- Carries the inner edge of two battery trays along one side of a multirotor, between two ground bars.
- Datum: mid-length, top face. All positions run along the part.
- Ground bars, 45 mm wide, cross beneath at ±850 mm. A clamp with an opening 30.4 mm wide and 30 mm high holds the part on each, with one 4.8 mm rivet from above at ±850.
- Trays: 4.8 mm rivets from above at ±172 and ±512. Each tray covers 124 to 560 mm from the middle.
- Fuse holders: 4.8 mm rivets from above at ±18 and ±106.
- Load: 17 kg of batteries and trays, at 7 g in a hard landing. There is no support between the bars.
- Outdoors, dust and wet grass.
- 40 a year, two per aircraft.

This is a beam on two supports 1,700 mm apart. At 7 g each tray puts about 580 N on it, centred 508 mm from its support, so the whole middle sees roughly 300 N m.

The clamps fix the outside at 30 mm square. With a 2 mm wall, and a rivet hole in the stretched or pressed face, the section modulus is about 1,680 mm³. The stress is then about 175 MPa, against 240 MPa for 6061-T6. The rail also sags by nearly 50 mm at that moment, which has to be tested.

The ten rivet holes, 4.9 mm each, go through the top wall only. The bottom wall stays whole, and every rivet is set from above. The length of 1,760 mm takes the rail 7.5 mm past the outer edge of each ground bar. It is sawn from stock tube, drilled in a jig from one side and painted.

CAD program (OpenSCAD, mm):

```openscad
// Inner rail, lying along X. The origin is at mid-length in the middle of the section; the top face is at z = 15.

$fn = 96;
eps = 0.01;

SIDES = [-1, 1];
TIE = 30;
TIE_TUBE = [TIE, TIE, 2, 2.5];  // width, height, wall, corner radius
RIVET_HOLE = 4.9;
BEAM_Y = 850;
TIE_L = 1760;
BAY_Y = 342;
TRAY_RIVET = 170;
PACK_FUSE_Y = 62;
PACK_FUSE_EAR = 44;

function both(xs) = [for (x = xs, s = SIDES) s * x];

CLAMP_RIVETS = both([BEAM_Y]);
RAIL_RIVETS = concat(CLAMP_RIVETS, both([for (u = both([TRAY_RIVET])) BAY_Y + u]));
PACK_FUSE_RIVETS = both([for (v = both([PACK_FUSE_EAR])) PACK_FUSE_Y + v]);

module rounded_rectangle(w, h, r) {
    offset(r = r)
        square([w - 2 * r, h - 2 * r], center = true);
}

module tube(section, length) {
    w = section[0];
    h = section[1];
    wall = section[2];
    r = section[3];
    rotate([90, 0, 90])
        linear_extrude(height = length, center = true)
            difference() {
                rounded_rectangle(w, h, r);
                rounded_rectangle(w - 2 * wall, h - 2 * wall, r - wall);
            }
}

// Holes in the top wall.
module one_wall(section, d, xs) {
    depth = section[2] + 1;
    for (x = xs)
        translate([x, 0, section[1] / 2 - depth])
            cylinder(d = d, h = depth + eps);
}

difference() {
    tube(TIE_TUBE, TIE_L);
    one_wall(TIE_TUBE, RIVET_HOLE, concat(RAIL_RIVETS, PACK_FUSE_RIVETS));
}
```
